A sealed brake in a prosthetic knee is full of oil-based magnetic fluid, which swells by 2.3 mm³ per kelvin. Please design the flexible wall that takes up the change, with fluid outside it and open air inside. The leg lives between −10 and 60 °C, and the fluid should stay about 0.3 bar above the air so that none of its gaps draws in a bubble.

The wall sits in a bore of 8 mm diameter, 24 mm deep and plugged at its end. Measure from the bore's mouth, where a recess of 10 mm diameter and 1.2 mm depth widens it. A metal cap closes flat over that recess. The cap's 5.5 mm spigot reaches 3 mm into the 8 mm bore and brings the air. The joint at the recess must hold the fluid in for years. Volume is 1,000 a year.

From −10 to 60 °C the fluid changes by 70 × 2.3 = 161 mm³. A thimble shape uses the narrow bore best. At 7.2 mm outside and 23 mm long, it leaves 0.4 mm all round for fluid and 1 mm at the end.

With a 0.8 mm wall the inside is 5.6 mm across and holds about 450 mm³ beyond the spigot. Fitted half flat, it can give about 200 mm³ either way. The fluid has to press to keep it flattened, and that holds the pressure above the air's.

The open end carries a flange 9 mm across and 1.5 mm thick. The cap squeezes it to 1.2 mm, which is 20 %, and the 10 mm recess leaves room for the rubber to spread. The spigot backs it from inside.

FKM withstands the oil. The piece is compression-moulded on a core pin and stripped off; the round end has no corner to crack as it folds.

The part in build123d (millimetres):

```python
"""Bladder. A thimble; z = 0 is the face of its flange that lies in the gland."""

from build123d import *

BLADDER_D, BLADDER_L, BLADDER_WALL, BLADDER_FLANGE_D, BLADDER_FLANGE_T = 7.2, 23, 0.8, 9, 1.5


def turned(points):
    """Revolves (radius, z) about z; a third number is the radius of an arc that leads to the point."""
    with BuildSketch(Plane.XZ) as sketch:
        with BuildLine():
            for a, b in zip(points, [*points[1:], points[0]]):
                RadiusArc(a[:2], b[:2], b[2]) if len(b) > 2 else Line(a[:2], b[:2])
        make_face()
    return revolve(sketch.sketch, Axis.Z)


r, bore, end = BLADDER_D / 2, BLADDER_D / 2 - BLADDER_WALL, BLADDER_D / 2 - BLADDER_L
with BuildPart() as part:
    turned([(0, -BLADDER_L), (r, end, -r), (r, 0), (BLADDER_FLANGE_D / 2, 0), (BLADDER_FLANGE_D / 2, BLADDER_FLANGE_T), (bore, BLADDER_FLANGE_T),
            (bore, end), (0, end - bore, bore)])

result = part.part
```
